- Turns a screw's rotation into the pull that closes one digit of a prosthetic hand. 1,250 a year.
- Datum: the screw's axis, at the cross axis where two links hang on the nut.
- Screw: hardened stainless, 6-32 UNC, greased. With the digit open, its tip, chamfered over 0.5 mm, lies as little as 0.7 mm ahead of the cross axis.
- Links: one each side, 1 mm thick, with 3 mm eyes. Their inner faces are 5.4 mm apart.
- Housing: a channel 7.6 mm wide. Above it a T-slot, 10.1 mm wide and 1.9 mm high, has its roof 4.75 mm above the screw's axis. The T-slot's end corners have 3 mm radius and its end lies 0.2 mm beyond the channel's. With the digit open, its ledges end as little as about 1.5 mm ahead of the cross axis.
- The channel's end stops the nut rearward, 4.5 mm behind the cross axis. A 2 mm cross pin, 4.4 mm above the screw's axis, stops it forward, 3 mm ahead.
- Pull: up to 1,530 N, with the links then 12 degrees off the axis, away from the T-slot.
- Stroke: up to 11.4 mm. Sweat.

Sliding on a hardened screw under grease calls for phosphor bronze. The nut is milled from flat stock and tapped in a jig.

The two trunnions lie level with the screw's axis, so the pull does not tip the nut. Each is 2.95 mm across and carries 1,530 / (2 × cos 12°) = 782 N: 782 / 6.8 mm² = 115 MPa in shear.

The slanting links also pull the nut sideways, with 1,530 × tan 12° = about 325 N. Two wings, 10 mm across and 1.8 mm thick, take this on the T-slot's ledges. With the digit open, about 3.7 mm of their length lies on the ledges. They then bear on 2 × 1.2 × 3.7 = 8.9 mm², or 37 MPa, and keep the side force off the screw.

The body is 7.5 mm long, which gives 9.4 turns of thread, and 5.2 mm wide, which leaves each link 0.1 mm of play. With the digit open, the screw's full thread fills only 4.5 + 0.7 - 0.5 = 4.7 mm of that length, so 5.9 turns carry the peak pull. With just half of this length counted as solid, they see 1,530 / (π × 3.5 × 4.7 / 2) = 59 MPa in shear, which the bronze bears. Its rear face meets the channel's end. The wings stop 2.3 mm short of that face to stay clear of the T-slot's round corners. At the front, wings and body end flush and meet the cross pin.

The model, in OpenSCAD:

```openscad
// Drive nut. The origin lies 3.5 mm above the brief's datum; X points forward and Y down, away from the T-slot.

$fn = 96;

CRANK_W = 5.2;
LINK_T = 1;
TRUNNION_D = 3;
PIN_PLAY = 0.05;
SIDE_PLAY = 0.1;
LEAD_IN = 0.3;
SCREW_Y = 3.5;
SCREW_D = 3.5;
// front and rear from its trunnions, which lie level with the screw, top and bottom from the origin's level
NUT_FRONT = 3;
NUT_REAR = -4.5;
NUT_TOP = -1.2;
NUT_BOTTOM = 6.5;
// the wings bear the links' side force
WING_REAR = -2.2;
WING_W = 10;
WING_T = 1.8;
eps = 0.01;

module body() {
    linear_extrude(CRANK_W, center = true)
        translate([NUT_REAR, NUT_TOP])
            square([NUT_FRONT - NUT_REAR, NUT_BOTTOM - NUT_TOP]);
}

module wings() {
    linear_extrude(WING_W, center = true)
        offset(r = LEAD_IN) offset(delta = -LEAD_IN)
            translate([WING_REAR, NUT_TOP])
                square([NUT_FRONT - WING_REAR, WING_T]);
}

module trunnions() {
    translate([0, SCREW_Y, 0])
        cylinder(d = TRUNNION_D - PIN_PLAY, h = CRANK_W + 2 * (SIDE_PLAY + LINK_T), center = true);
}

module screw_bore() {
    translate([NUT_REAR - eps, SCREW_Y, 0])
        rotate([0, 90, 0])
            cylinder(d = SCREW_D, h = NUT_FRONT - NUT_REAR + 2 * eps);
}

difference() {
    union() {
        body();
        wings();
        trunnions();
    }
    screw_bore();
}
```
